Background: in a 630 A load-break switch, each fixed contact knife needs a terminal that leads its current out to a cable lug or bar. Distances run outward from the switch's shaft along the terminal's middle line.

- Knife: copper, 8 mm thick, standing on edge; its upper edge runs from 24.6 to 45.5 mm, flush with the terminal's front. It is joined for good at a bench, in seconds, without furnace or flame.
- Seat: an open-ended pocket 30.2 mm wide in the moulded base, with an M6 nut at 55 mm.
- Lug or bar: 30 mm wide, M10 bolt at 81.5 mm.
- The drive's housing fills everything nearer than 24 mm.
- Current density at most 3.5 A/mm² in the full section.
- The joint faces must stay low in resistance for years.
- 12,000 a year.

630 A at 3.5 A/mm² asks for 180 mm². A flat bar 30 x 6 gives exactly that and fits both pocket and lug. Beside the M6 hole the density rises to 4.5 over a short length.

The terminal is pierced and blanked from copper sheet, from 25 to 96.5 mm. A fork 8.1 mm wide takes the knife with 0.05 mm a side for the filler. The brazed flanks measure 2 x 20.5 x 6 = 246 mm², so the joint carries 2.6 A/mm².

Round the knife the nose narrows to 18 mm at its tip. That leaves little copper to heat, so resistance brazing takes seconds and the bolted end can be kept cool and hard.

The M10 hole is 11 mm wide and 15 mm from the end, centred under a 30 mm lug. The M6 hole is 6.6. Silver goes on after brazing, so that the heat does not spoil it.

The part in build123d (millimetres):

```python
"""Phase terminal."""

from build123d import *

EDGE_R = 1
M6_CLEAR = 6.6
M10_CLEAR = 11
BAR_W = 30
BAR_T = 6
TERMINAL_HOLE_Y = 81.5
TERMINAL_SCREW_Y = 55
PHASE_CORNER_R = 4.5
NOSE_W, NOSE_Y, NOSE_WAIST, NOSE_ROOT_Y, BRAZE_GAP = 18, 25, (10, 40), 45, 0.05
KNIFE_T = 8
KNIFE_Y1 = 45.5


def disc(d, at=((0, 0),)):
    with BuildSketch() as sketch:
        with Locations(*at):
            Circle(d / 2)
    return sketch.sketch


def outline(*corners, r=0):
    with BuildSketch() as sketch:
        with BuildLine():
            Polyline(*corners, close=True)
        make_face()
        if r:
            fillet(sketch.vertices(), r)
    return sketch.sketch


def both_sides(half):
    """A line that is symmetric about X = 0, from its right half."""
    return [(-x, y) for x, y in reversed(half)] + half


width = BAR_W
corner = PHASE_CORNER_R

end = TERMINAL_HOLE_Y + width / 2
half = [(NOSE_W / 2, NOSE_Y), NOSE_WAIST, (width / 2, NOSE_ROOT_Y), (width / 2, end)]
with BuildPart() as piece:
    with BuildSketch() as blank:
        add(outline(*both_sides(half)))
        for (_, y), r in zip(half, (EDGE_R, BAR_T / 2, BAR_T / 2, corner)):
            fillet(blank.vertices().filter_by_position(Axis.Y, y - 0.01, y + 0.01), r)
        Rectangle(KNIFE_T + 2 * BRAZE_GAP, 2 * KNIFE_Y1, mode=Mode.SUBTRACT)
        add(disc(M10_CLEAR, [(0, TERMINAL_HOLE_Y)]), mode=Mode.SUBTRACT)
        add(disc(M6_CLEAR, [(0, TERMINAL_SCREW_Y)]), mode=Mode.SUBTRACT)
    extrude(amount=BAR_T)

result = piece.part
```
